Four posts hold a 6.35 mm motor plate above a 9.5 mm steel base plate in a puck magazine. The motor's pinion drives a toothed ring that lies 41.1 to 47.5 mm above the base. The pinion is 19 mm wide, its upper face is 6.65 mm below the plate's underside, and it must cover the ring's full thickness. Tooth force and motor torque together push each post sideways with up to 650 N. The machine stands indoors; eight posts are needed a year.

The pinion covers the ring when the plate's underside is between 54.1 and 66.7 mm above the base. I choose 57.15 mm, near the low end, which keeps the motor low.

Hexagon bar in aluminium 6061, 15.875 mm across flats, needs only sawing and drilling, and a spanner can hold it. A 6.6 mm hole runs right through, so that one M6 screw clamps plate, post and base together and the post needs no threads.

At about 9 kN of preload and a friction of 0.15, each joint holds 1.35 kN sideways, twice the load. The end face has 184 mm² left round the hole, so the clamping pressure is about 49 MPa.

The model, in FreeCAD:

```python
"""Motor post."""

import math

import FreeCAD as App
import Part
from FreeCAD import Vector

CLEARANCE = {3: 3.4, 4: 4.5, 5: 5.5, 6: 6.6, 8: 9, 10: 11, 12: 13.5}

POST_AF = 15.875
MOTOR_POST_L = 57.15
length = MOTOR_POST_L

corner_r = POST_AF / 2 / math.cos(math.pi / 6)
corners = [
    Vector(corner_r * math.cos(i * math.pi / 3), corner_r * math.sin(i * math.pi / 3), 0)
    for i in range(6)
]
hexagon = Part.Face(Part.makePolygon(corners + corners[:1]))
part = hexagon.extrude(Vector(0, 0, length))
part = part.cut(Part.makeCylinder(CLEARANCE[6] / 2, length))

result = part
Part.show(result)
```
